- The hub takes a motor's torque by friction and turns a gearbox's sun gear. Datum: the motor's flange face.
- Motor shaft: plain, 24 j6 or k6, ending at 50. The motor's spigot reaches 3.5.
- Clamp collar: from 14 to 29, grips a 26.5 diameter from 22 to 29 and needs a stop at 29. A 2 mm pin in it, centred at 17.7, reaches in to a 12.25 radius to keep the collar on.
- Bearing: 35 x 55 x 10, from 41.5 to 51.5, fixed to the hub both ways. Next to it, a housing circlip leaves 44 mm free.
- Seal lip for a 30 mm land, within 53.8 to 60.8.
- Sun gear: shank 16.05 h5, 20 long; its teeth start at 72. Beyond 62 the hub turns inside a 31.5 bore.
- 64 Nm, reversing, at up to 6,500 rpm; the grip must release when the collar is loosened.
- Quantity: 1,500 a year.

A neck that closes on the shaft and springs back calls for tempered 42CrMo4, turned from bar. The neck is 26.47 outside and 24.02 inside, a wall of 1.2 mm. Four slots, 2.4 wide, run from 16.5 to 37, past both ends of the collar's grip. They are closed at both ends, so the front stays a whole ring, and one slot's end catches the collar's pin. A step to 27.6 stops the collar.

The shaft bore ends at 52, 2 mm beyond the motor shaft. The 35 mm journal has a 40 mm shoulder on one side of the bearing and a circlip groove on the other.

The nose is a 30 mm seal land, hardened and ground, with a lead for the lip. Its 16 H6 bore is shrunk on the sun's shank. At the loosest fit, 0.031 tight, it holds about 120 Nm.

Both bores are ground from the motor end in one holding. Journal and land are then ground on an arbor in those bores, so the sun runs true to the motor shaft.

The model, in CadQuery:

```python
"""Input hub, its axis on z toward the sun gear; z = 0 is its front end, 4.5 mm from the motor's flange face."""

import cadquery as cq

EDGE = 0.5
SEAT_FIT = 0.01  # a k5 journal is so much over its bearing's bore
RELIEF_W, RELIEF_DROP = 2, 0.6  # grinding relief: width, and fall in diameter
INPUT_BEARING = (35, 55, 10, 0.6)  # 61907: bore, outside, width, corner
INPUT_SEAL = (30, INPUT_BEARING[1])
LIP_LEAD_DROP = 2.8
LIP_LEAD_L = 3
SHAFT_GROOVE_D = 33
SHAFT_GROOVE_W = 1.6
SHANK_D = 16
RECESS_L = 4.5
CLAMP_Y = 21.5
INPUT_BEARING_Y = 41.5
HUB_Y, HUB_L, NECK_D = RECESS_L, 67.5, 26.5
SLIP = 0.03  # the neck is so much under the collar's bore
HUB_BORE_D = 24.02  # 24 F6, so that a j6 or k6 shaft slides in
HUB_BORE_L = 47.5
STOP_D, STOP_L, HUB_SHOULDER_D, HUB_SHOULDER_L = 27.6, 8.5, 40, 1.5
SLOT_W, SLOT_FROM, SLOT_TO, SLOT_ANGLES = 2.4, 12, 32.5, range(5, 360, 90)
COLLAR_W = 15
COLLAR_Y = CLAMP_Y - COLLAR_W / 2
HUB_JOURNAL, NOSE_D = INPUT_BEARING[0] + SEAT_FIT, INPUT_SEAL[0]
NECK_L = COLLAR_Y + COLLAR_W - HUB_Y
HUB_CLIP = INPUT_BEARING_Y - HUB_Y
HUB_SEAT = HUB_CLIP + INPUT_BEARING[2]
NOSE_FROM = HUB_SEAT + HUB_SHOULDER_L
HUB_OUTSIDE = [(NECK_D - SLIP, 0, 0.2), (NECK_D - SLIP, NECK_L), (STOP_D, NECK_L), (STOP_D, NECK_L + STOP_L, -EDGE),
               (HUB_JOURNAL, NECK_L + STOP_L, EDGE), (HUB_JOURNAL, HUB_SEAT), (HUB_SHOULDER_D, HUB_SEAT),
               (HUB_SHOULDER_D, NOSE_FROM, EDGE), (NOSE_D, NOSE_FROM), (NOSE_D, HUB_L - LIP_LEAD_L), (NOSE_D - LIP_LEAD_DROP, HUB_L)]
HUB_BORE = [(HUB_BORE_D, 0, 0.2), (HUB_BORE_D, HUB_BORE_L), (SHANK_D, HUB_BORE_L), (SHANK_D, HUB_L, EDGE)]


def turned(outside, bore):
    """The solid between two turned outlines, with their chamfers and radii."""
    corners = outside + bore[::-1]
    body = cq.Workplane("XZ").polyline([(c[0] / 2, c[1]) for c in corners]).close().revolve()
    for d, z, size in (c for c in corners if len(c) == 3):
        corner = body.edges("%CIRCLE").filter(
            lambda e: abs(e.radius() - d / 2) < 1e-4 and abs(e.Center().z - z) < 1e-4
        )
        body = corner.chamfer(size) if size > 0 else corner.fillet(-size)
    return body


def groove(outer, inner, start, width):
    return cq.Workplane("XY", origin=(0, 0, start)).circle(outer / 2).circle(inner / 2).extrude(width)


def relief(d, start):
    """An undercut beside a shoulder, where a grinding wheel runs out."""
    return groove(d, d - RELIEF_DROP, start, RELIEF_W)


hub = (
    turned(HUB_OUTSIDE, HUB_BORE)
    .cut(groove(HUB_JOURNAL, SHAFT_GROOVE_D, HUB_CLIP - SHAFT_GROOVE_W, SHAFT_GROOVE_W))
    .cut(relief(HUB_JOURNAL, HUB_SEAT - RELIEF_W))
    .cut(relief(NOSE_D, NOSE_FROM))
    .cut(relief(HUB_BORE_D + RELIEF_DROP, HUB_BORE_L - RELIEF_W))
)

slot = (
    cq.Workplane("YZ", origin=(0, 0, (SLOT_FROM + SLOT_TO) / 2))
    .slot2D(SLOT_TO - SLOT_FROM, SLOT_W, 90)
    .extrude(STOP_D)
)
for angle in SLOT_ANGLES:  # closed slots let the neck give under the collar
    hub = hub.cut(slot.rotate((0, 0, 0), (0, 0, 1), angle))

result = hub
```
